This enclosure shuts in the 220 V parts of a mobile training station, so that they are reached only with a tool; it stands indoors on a vertical steel panel 290 mm wide, and 50 are needed a year. Measured on the panel from the middle of a circuit breaker (36 wide, 90 high, 75 deep), a power supply (70 wide, 90 high, 62 deep) sits 57 mm to the right, a snap-in mains inlet for a 27.5 x 47.5 mm cut-out in sheet exactly 1.5 mm thick goes on the left and needs 32 mm behind the sheet, and a 5 mm cable leaves upward 74.5 mm to the right, while the floor lies 106 mm below and a controller begins 98 mm above. The supply sheds 5 W, the breaker is switched from outside, the wiring is done with the enclosure in place, and the enclosure must be earthed.

The inlet snaps only into 1.5 mm sheet, so the whole box is 1.5 mm DC01, laser-cut, bent and powder coated. It is 210 wide, 136 high and 70 deep. That leaves 11.5 mm beside the supply and over 20 mm above and below both units for wires, and the breaker's front stands 5 mm out.

A hatch of 142 x 96 mm in the front gives access for wiring; clinch nuts round it take a lid, and one more takes the earth screw. Top and bottom lap over the sides, which are folded last with 0.5 mm seams. Only a 12 mm grommet hole breaks the top, so nothing falls in.

There are no vents: 5 W through 0.077 m² of steel at about 8 W/m²K warms it by some 8 K. Lips 22 mm high, above and below, take the screws to the panel.

The model, in CadQuery:

```python
"""Power box. It closes the mains parts in. Top and bottom lap over the sides, and only a grommet's hole breaks the top; the supply's 5 W of loss leave through the steel."""

import cadquery as cq

CLEAR = {3: 3.4, 4: 4.5, 5: 5.5, 6: 6.6, 10: 11}
CLINCH_HOLE = 6.4  # M5 self-clinching nut
THIN = 1.5
BOX_W = 210
BOX_H = 136
BOX_D = 70
BOX_LIP = 22
BOX_SEAM = 0.5
BOX_SCREWS = [(y, s * (BOX_H / 2 + 13)) for y in (-80, 80) for s in (-1, 1)]
HATCH_Y = -18
HATCH = (142, 96)
BOX_LID_SCREWS = [(HATCH_Y + y, z) for y in (-50, 50) for z in (-56, 56)]
BOX_RAIL_Y = -22
SUPPLY = (-35, 70, 90, 62, 40, 2)
INLET_Y = 76  # IEC 60320 C14 inlet
GROMMET_AT = (-53, BOX_RAIL_Y + SUPPLY[0] - SUPPLY[1] / 4)
GROMMET_D = 12
BOX_EARTH_AT = (92, -48)


def bent(points, t):
    """Section of a bent strip: one face runs through the points, the metal lies to their left."""
    path = [cq.Vector(*p) for p in points]
    ways = [(b - a).normalized() for a, b in zip(path, path[1:])]
    left = [cq.Vector(-w.y, w.x) for w in ways]
    other = [path[0] + left[0] * t, *(p + (a + b) * (t / (1 + a.dot(b))) for p, a, b in zip(path[1:], left, left[1:])), path[-1] + left[-1] * t]
    sketch = cq.Sketch().polygon(path + other[::-1] + path[:1])
    for k in range(1, len(path) - 1):
        outer, inner = (path[k], other[k]) if ways[k - 1].cross(ways[k]).z > 0 else (other[k], path[k])
        for corner, r in ((outer, 2 * t), (inner, t)):
            sketch = sketch.vertices(cq.selectors.NearestToPointSelector(corner.toTuple())).fillet(r).reset()
    return sketch


MAINS_CUT_W = 27.5  # cut-out width
MAINS_CUT_H = 47.5  # cut-out height

w, h = BOX_W / 2, BOX_H / 2
fold = BOX_H - 8 * THIN

# back, top and bottom, with the lips
wrap = (
    cq.Workplane("XZ", origin=(0, w, 0))
    .placeSketch(bent([(-THIN, h + BOX_LIP), (-THIN, h), (-BOX_D, h), (-BOX_D, -h), (-THIN, -h), (-THIN, -h - BOX_LIP)], THIN))
    .extrude(BOX_W)
)
notches = (
    cq.Workplane("YZ", origin=(-BOX_D, 0, 0))
    .pushPoints([(s * (w - THIN), 0) for s in (-1, 1)])
    .rect(2 * THIN, fold + 2 * THIN)
    .extrude(THIN)
)

# sides, folded up from the back
folds = (
    cq.Workplane("XY", origin=(0, 0, -fold / 2))
    .placeSketch(bent([(-0.5, w), (-BOX_D, w), (-BOX_D, -w), (-0.5, -w)], THIN))
    .extrude(fold)
)
sides = (
    cq.Workplane("YZ", origin=(3 * THIN - BOX_D, 0, 0))
    .pushPoints([(s * (w - THIN / 2), 0) for s in (-1, 1)])
    .rect(THIN, BOX_H - 2 * (THIN + BOX_SEAM))
    .extrude(BOX_D - 3 * THIN - 0.5)
)

# holes
screws = cq.Workplane("YZ", origin=(-THIN, 0, 0)).pushPoints(BOX_SCREWS).circle(CLEAR[5] / 2).extrude(THIN)
inlet = (
    cq.Workplane("YZ", origin=(-BOX_D, INLET_Y, 0))
    .rect(MAINS_CUT_W, MAINS_CUT_H)
    .extrude(THIN)
    .edges("|X")
    .fillet(1)
)
hatch = cq.Workplane("YZ", origin=(-BOX_D, HATCH_Y, 0)).rect(*HATCH).extrude(THIN).edges("|X").fillet(4)
grommet = cq.Workplane("XY", origin=(*GROMMET_AT, h - THIN)).circle(GROMMET_D / 2).extrude(THIN)
nuts = (
    cq.Workplane("YZ", origin=(-BOX_D, 0, 0))
    .pushPoints([BOX_EARTH_AT, *BOX_LID_SCREWS])
    .circle(CLINCH_HOLE / 2)
    .extrude(THIN)
)

result = (
    wrap.cut(notches)
    .union(folds)
    .union(sides)
    .cut(screws)
    .cut(inlet)
    .cut(hatch)
    .cut(grommet)
    .cut(nuts)
)
```
